This shaft carries the rotor of a 45 kW, 2,965 rpm motor and drives a coupling or belt pulley. Positions count back from the shoulder behind the shaft end.

- Shaft end 55 m6 × 110 mm, with a 16 × 10 × 100 mm key and an M20 centre thread.
- Bearings 6314 (70 × 150 × 35 mm) at 46 to 81 and 546 to 581 mm.
- Rotor core with an 85 mm bore, at 225 to 435 mm.
- V-rings VA-65, with their lips at 22 and 604 mm.
- Fan hub with a 40 mm bore, at 645 to 679 mm; key 12 × 8 × 28 mm.
- Fixed passages: 68.6 mm at both seals, 82.6 mm on the rotor side of each bearing.
- Breakdown torque 590 N m; belt pull 3,000 N at the middle of the shaft end.
- The 1.1 mm air gap must stay even.
- 4,000 shafts a year.

Torque and belt pull set the strength; the air gap sets the stiffness. C45 bar is turned from each end, the keyways are milled and the seats ground.

Diameters fall both ways from a 94 mm collar. The core slides on from the drive end and stops against it, and each bearing comes on from its own end. The core seat is 85.09 mm, so the core is shrunk on and needs no key. Necks of 68 mm let the bearings pass with 1 mm all round. Shoulders of 82 mm and circlip grooves hold the inner rings; 65 mm grooves hold the V-rings.

Taken as a 49 mm bar under the drive keyway, the shaft end sees 590,000 / (π × 49³ / 16) = 26 MPa in shear. Where that keyway ends, 50 mm behind the belt, bending adds 3,000 × 50 / (π × 49³ / 32) = 13 MPa. C45 carries both easily. With 82 mm taken throughout, the shaft bows about 0.012 mm between the bearings.

CAD program (FreeCAD, mm):

```python
"""Shaft, upright: Z counts from the shoulder up toward the shaft end, so the brief's positions are negative here."""

import math

import FreeCAD as App
import Part
from FreeCAD import Vector

END_D, END_LENGTH, END_THREAD, END_TAP_DEPTH, END_SINK = 55.02, 110, 20, 42, 26  # 55 m6; DIN 332 centre thread under a smaller cone
FRONT, REAR = -88, -538
CORE_X = -435
CORE_LENGTH = 210
ROTOR_FIT = 0.09
ROTOR_BORE = 85
CORE_FRONT = CORE_X + CORE_LENGTH
BEARING = (70, 150, 35)
DRIVE_BEARING_X = FRONT + 7
REAR_BEARING_X = REAR - 8
V_RING = (65, 75, 7)
NECK_D = 68
BEARING_CLIP, FAN_CLIP = (67, 80, 2.5), (37.5, 47, 1.75)  # DIN 471
DRIVE_KEY, FAN_KEY = (16, 10, 100, 6), (12, 8, 28, 5)
BEARING_FIT = 0.02
KEY_FIT = 0.02
SLIP_FIT = 0.04
HUB_TOP = 58
CAP_TOP = 15
SHOULDER_D = 82
REAR_HUB_TOP = 66
SEAL_FACE = CAP_TOP - V_RING[2]
FAN_X = -645
FAN_BORE = 40
FAN_HUB = 34
SHAFT_TAIL, CENTRE_DEPTH, BEARING_SEAT = FAN_X - FAN_HUB - 8, 9, 43
SHAFT_STEPS = [(END_D, 0), (62, -4), (NECK_D, DRIVE_BEARING_X + BEARING_SEAT), (BEARING[0] + BEARING_FIT, DRIVE_BEARING_X),
               (SHOULDER_D, CORE_FRONT + 2), (ROTOR_BORE + ROTOR_FIT, CORE_X), (94, CORE_X - 15), (SHOULDER_D, REAR_BEARING_X),
               (BEARING[0] + BEARING_FIT, REAR_BEARING_X - BEARING_SEAT), (NECK_D, FAN_X), (FAN_BORE - SLIP_FIT, SHAFT_TAIL)]
GROOVES = [(V_RING[0], FRONT + HUB_TOP + SEAL_FACE, V_RING[2]), (BEARING_CLIP[0], DRIVE_BEARING_X + BEARING[2], 2.65),
           (BEARING_CLIP[0], REAR_BEARING_X - BEARING[2] - 2.65, 2.65), (V_RING[0], REAR - REAR_HUB_TOP - V_RING[2], V_RING[2]),
           (FAN_CLIP[0], FAN_X - FAN_HUB - 1.85, 1.85)]
OUTWARD = App.Rotation(Vector(0, 1, 0), 90)
KEYWAYS = [(App.Placement(Vector(END_D / 2 - DRIVE_KEY[3], 0, END_LENGTH / 2), OUTWARD), DRIVE_KEY),
           (App.Placement(Vector(FAN_BORE / 2 - FAN_KEY[3], 0, FAN_X - FAN_HUB / 2), OUTWARD), FAN_KEY)]


def turned(*points):
    """Revolves an outline of (radius, height) about Z."""
    corners = [Vector(r, 0, z) for r, z in points]
    face = Part.Face(Part.makePolygon(corners + corners[:1]))
    return face.revolve(Vector(0, 0, 0), Vector(0, 0, 1), 360)


def shaft_profile():
    """Radius and place of each corner from the drive end; every step has a lead-in."""
    points, start, radii = [], END_LENGTH, [0, *[d / 2 for d, _ in SHAFT_STEPS], 0]
    for before, r, after, (_, end) in zip(radii, radii[1:], radii[2:], SHAFT_STEPS):
        points += [(r - 0.5, start), (r, start - 1)] if r > before else [(r, start)]
        points += [(r, end + 1), (r - 0.5, end)] if r > after else [(r, end)]
        start = end
    return points


def make_ring(bore, outside, width):
    return Part.makeCylinder(outside / 2, width).cut(Part.makeCylinder(bore / 2, width))


def make_key(key):
    width, high, length, _ = key
    r, x = width / 2, (length - width) / 2
    edges = [Part.LineSegment(Vector(-x, -r, 0), Vector(x, -r, 0)).toShape(),
             Part.Arc(Vector(x, -r, 0), Vector(x + r, 0, 0), Vector(x, r, 0)).toShape(),
             Part.LineSegment(Vector(x, r, 0), Vector(-x, r, 0)).toShape(),
             Part.Arc(Vector(-x, r, 0), Vector(-x - r, 0, 0), Vector(-x, -r, 0)).toShape()]
    return Part.Face(Part.Wire(edges)).extrude(Vector(0, 0, high))


r, floor = END_THREAD / 2, END_LENGTH - END_TAP_DEPTH
sink = (END_SINK / 2 - r) / math.tan(math.radians(30))
shaft = turned((0, floor), (r, floor), (r, END_LENGTH - sink), (END_SINK / 2, END_LENGTH), *shaft_profile(),
               (CENTRE_DEPTH * math.tan(math.radians(30)), SHAFT_TAIL), (0, SHAFT_TAIL + CENTRE_DEPTH))
for d, z, width in GROOVES:
    shaft = shaft.cut(make_ring(d, d + 10, width).translated(Vector(0, 0, z)))
for place, key in KEYWAYS:
    shaft = shaft.cut(make_key((key[0] - KEY_FIT, *key[1:])).transformed(place.toMatrix()))  # P9

result = shaft.removeSplitter()
Part.show(result)
```
